Design the shoulder beam of a reception robot. Datum: centre of its top face, y backwards.

- Mast: two 25 mm square tubes, inner faces at x ±69, ending 88 below the top; welded. 4 mm pins cross each tube at y 0, 97 and 115 below the top.
- Shoulder drives, facing outward at x ±69, axis 47 down: 40 mm spigot, four M5 screws on a 40 mm square, two more 44 below the axis at y ±22.
- Neck on top: 36 mm spigot, four M4 on a 57 mm circle. Underneath: a sensor, M3 at y ±26; a servo bracket, M3 at x ±9, y ±57.5.
- Screen cradle, each side: M4 at y −48, 40 down, and y −55, 99 down.
- Back shell: M4 screw through the 3 mm skin at y 113, 19 down, tilted 18° upward.

Each arm can bend its mounting face with 16 N m. 200 a year.

Shoulders, neck and screen must sit true to each other, so one folded piece carries them all: a top with two cheeks, in 4 mm S235. A welded box would need machining afterwards to get the same faces in line.

The cheeks stand 138 mm apart outside and slip between the mast tubes. They run down to 124 mm below the top, which gives 36 mm of overlap for the welds. Pins through 4.2 mm holes hold the height meanwhile.

Both are 132 mm deep. Across the 40.3 mm spigot hole 92 mm remains: 16,000 / 245 = 65 MPa under the arm's moment.

A 22 mm tab at the back bends 72° to lie parallel to the shell and takes a clinched standoff. Threads for neck, sensor and cradle are tapped in the sheet. The servo bracket's holes are 4.5 mm for M3, so the servo can be set in line with the neck. Four 26 mm holes lighten the top.

The model, in OpenSCAD:

```openscad
/* Yoke. The shoulder beam: its cheeks carry the shoulder drives and the screen, its top the neck.

The part's origin is the centre of the top plate's underside, 4 mm below the brief's datum. Heights such as YOKE_TOP count from the floor.
*/

$fn = 96;
eps = 0.01;

SIDES = [1, -1];  // its left side is +x
WALL = 3;
SHOULDER_Z = 1215;

SCREEN_Y = -157;
SCREEN_Z = 1194.5;
SCREEN_LEAN = 6.5;
GASKET_GAP = 2;
TOP_SCREW_Z = 1243;
TOP_SEAT_Y = 113.34285;  // the skin of the back at the top screw
TOP_SEAT_LEAN = 17.8342;  // how far the skin there faces upward
BRACKET = 4;
CLEAR_4 = 4.5;  // ISO 273, medium
CLEAR_5 = 5.5;

TUBE = 25;
STANDOFF_L = 8;
SEAT_GAP = 0.1;  // a standoff's rim meets the hollow wall before its middle does
TUBE_X = 81.5;
TAB_W = 22;
YOKE_X = TUBE_X - TUBE / 2;
YOKE_TOP = 1262;
YOKE_DEPTH = 132;
YOKE_FOOT = 1138;
MAST_PIN_HOLE = 4.2;
YOKE_PIN_Z = [1147, 1165];
SCREEN_DEPTH = 22;
CRADLE_HOLES = [[40, 78], [-20, 78]];  // up the screen's back, and behind it
WORM_HOLES = grid(40, 40);
WORM_FEET = [[22, -44], [-22, -44]];  // two more screws hold the motor to the cheek by themselves
SHOULDER_SPIGOT = 40;
NECK_SPIGOT = 36;
NECK_HOLES = ring(57, 4);
NECK_SENSOR_HOLES = [[0, 26], [0, -26]];
HAT_HOLES = grid(18, 115);
STANDOFF_HOLE = 7.1;

half = YOKE_X - 2 * BRACKET;
length = YOKE_TOP - 2 * BRACKET - YOKE_FOOT;

// the tab hangs from the top plate and lies along the back's skin
tab_depth = WALL + SEAT_GAP + STANDOFF_L + BRACKET;
reach = (YOKE_TOP - 2 * BRACKET - TOP_SCREW_Z + tab_depth * sin(TOP_SEAT_LEAN)) / cos(TOP_SEAT_LEAN);
tab_y = TOP_SEAT_Y - tab_depth * cos(TOP_SEAT_LEAN) - reach * sin(TOP_SEAT_LEAN);

function grid(dx, dy) = [for (a = SIDES, b = SIDES) [a * dx / 2, b * dy / 2]];

function ring(d, count, start = 45) =
    [for (k = [0 : count - 1]) d / 2 * [cos(start + 360 * k / count), sin(start + 360 * k / count)]];

// An outline from its +x half.
function symmetric(half) =
    concat(half, [for (i = [len(half) - 1 : -1 : 0]) [-half[i][0], half[i][1]]]);

// A place on the left cheek's flat, from its y and its height above the floor.
function on_cheek(y, z) = [-y, YOKE_TOP - 2 * BRACKET - z];

// A place on the cheek's flat, from a hole in the screen's cradle.
function cradle_seat(hole) =
    let (behind = WALL + GASKET_GAP + SCREEN_DEPTH + hole[1])
    on_cheek(SCREEN_Y + behind * cos(SCREEN_LEAN) + hole[0] * sin(SCREEN_LEAN),
             SCREEN_Z - behind * sin(SCREEN_LEAN) + hole[0] * cos(SCREEN_LEAN));

module holes(points, d) {
    for (p = points) translate(p) circle(d = d);
}

// A downward bend from the edge y = 0, with the thickness as its inside radius; the children lie on the leg beyond it.
module fold(width, t, degrees) {
    translate([-width / 2, -eps, 0]) cube([width, 2 * eps, t]);
    translate([0, 0, -t]) {
        rotate([0, -90, 0])
            rotate_extrude(angle = degrees)
                translate([t, -width / 2]) square([t, width]);
        rotate([-degrees, 0, 0]) translate([0, 0, t]) children();
    }
}

// A leg's outline, rounded at its free end and square at the bend.
module leg(points, width, corner) {
    offset(r = corner) offset(delta = -corner) polygon(points);
    translate([-width / 2, -eps]) square([width, 2 * corner + eps]);
}

module top_plate() {
    linear_extrude(BRACKET) difference() {
        polygon(symmetric([[half, -YOKE_DEPTH / 2], [half, YOKE_DEPTH / 2],
                           [TAB_W / 2, tab_y - 8], [TAB_W / 2, tab_y]]));
        circle(d = NECK_SPIGOT + 0.3);
        holes(NECK_HOLES, 4);
        holes(NECK_SENSOR_HOLES, 3);
        holes(grid(72, 90), 26);  // for lightness
        holes(HAT_HOLES, CLEAR_4);  // wide, so that the servo can be set in line with the neck
    }
}

module tab() {
    translate([0, tab_y, 0])
        fold(TAB_W, BRACKET, 90 - TOP_SEAT_LEAN)
            linear_extrude(BRACKET) difference() {
                leg(symmetric([[TAB_W / 2, 0], [TAB_W / 2, reach + 10]]), TAB_W, 4);
                translate([0, reach]) circle(d = STANDOFF_HOLE);
            }
}

module cheek() {
    translate([half, 0, 0]) rotate(-90)
        fold(YOKE_DEPTH, BRACKET, 90)
            linear_extrude(BRACKET) difference() {
                leg(symmetric([[YOKE_DEPTH / 2, 0], [YOKE_DEPTH / 2, length - 12], [22, length]]), YOKE_DEPTH, 6);
                translate(on_cheek(0, SHOULDER_Z)) circle(d = SHOULDER_SPIGOT + 0.3);
                holes([for (p = concat(WORM_HOLES, WORM_FEET)) on_cheek(p[0], SHOULDER_Z + p[1])], CLEAR_5);
                holes([for (z = YOKE_PIN_Z) on_cheek(0, z)], MAST_PIN_HOLE);
                holes([for (hole = CRADLE_HOLES) cradle_seat(hole)], 4);
            }
}

union() {
    top_plate();
    tab();
    cheek();
    mirror([1, 0, 0]) cheek();
}
```
